- Separates the mains winding of a toroidal safety transformer from its low-voltage windings. It will be tested at 4,400 V AC.
- Beneath it, from the axis and mid-height: a wound ring with radii of 46.2 and 93.3 mm. Its end faces lie at ±29.2 mm at the hole and slope to ±27.7 mm outside; corners are 3 mm.
- Two 1.4 mm mains wires, 5.5 mm apart between centres, start on the outer wall at 114.7°, 14 mm below mid-height. They must pass out here, climbing as they go. Another part covers that place.
- Heavy 2.8 mm wire is pulled tight over it.
- It may be up to 1 mm thick; about 105 °C.
- 5,000 a year.

Wrapping follows a wound ring with sloping faces closely and takes little room, so this is polyester strip, wound tight by a ring taping machine. Many thin layers are safer than one thick one, because a pinhole in one is covered by the next. Eight layers of 0.05 mm make 0.4 mm, and the test puts 4,400 / 0.4 = 11 kV/mm across them.

The film follows the winding's sloping faces, and its corners grow to 3.4 mm, which is also kinder to the heavy wire.

The mains wires need one opening. Together they span 5.5 + 1.4 = 6.9 mm, so the laps part over 8 mm round the ring and 6 mm in height. The opening is centred 12 mm below mid-height, 2 mm above where the wires start, because they have climbed by the time they cross the film. Its corners are round.

The model, in CadQuery:

```python
"""Insulation."""

from math import cos, radians, sin
import cadquery as cq

core_od = 179
core_id = 103
core_h = 50
cap_wall = 1.2
cap_room = 2.15  # play, wall and draft at the rim
seam_t = 0.15
seam_ri, seam_ro = core_id / 2 - cap_room - seam_t, core_od / 2 + cap_room + seam_t
primary_wire = 1.4
build_in, build_out, primary_corner = 3, 1.5, 3
end_angle = 114.7
primary_ri, primary_ro, primary_top = seam_ri - build_in, seam_ro + build_out, core_h / 2 + cap_wall + build_in
insulation = 0.4
window_w, window_h, window_z = 8, 6, -12  # where the laps of the insulation part


def polar(r, angle, z=0):
    return cq.Vector(r * cos(radians(angle)), r * sin(radians(angle)), z)


def face_z(r, off=0):
    """Height of the ring's sloping face at radius r, off outside the primary."""
    return primary_top - (build_in - build_out) * (r - primary_ri) / (primary_ro - primary_ri) + off


def section(off):
    """The ring's section, off outside the primary."""
    ri, ro, corner = primary_ri - off, primary_ro + off, primary_corner + off
    points = [(ri, -face_z(ri, off)), (ro, -face_z(ro, off)), (ro, face_z(ro, off)), (ri, face_z(ri, off))]
    return cq.Sketch().polygon(points + points[:1]).vertices().fillet(corner)


wrap = cq.Workplane("XZ").placeSketch(section(insulation)).revolve(360, (0, 0, 0), (0, 1, 0))
primary = cq.Workplane("XZ").placeSketch(section(0)).revolve(360, (0, 0, 0), (0, 1, 0))

window = (
    cq.Workplane(cq.Plane(polar(primary_ro, end_angle, window_z), polar(1, end_angle + 90), polar(1, end_angle)))
    .placeSketch(cq.Sketch().rect(window_w, window_h).vertices().fillet(primary_wire))
    .extrude(build_out, both=True)
)

result = wrap.cut(primary).cut(window)
```
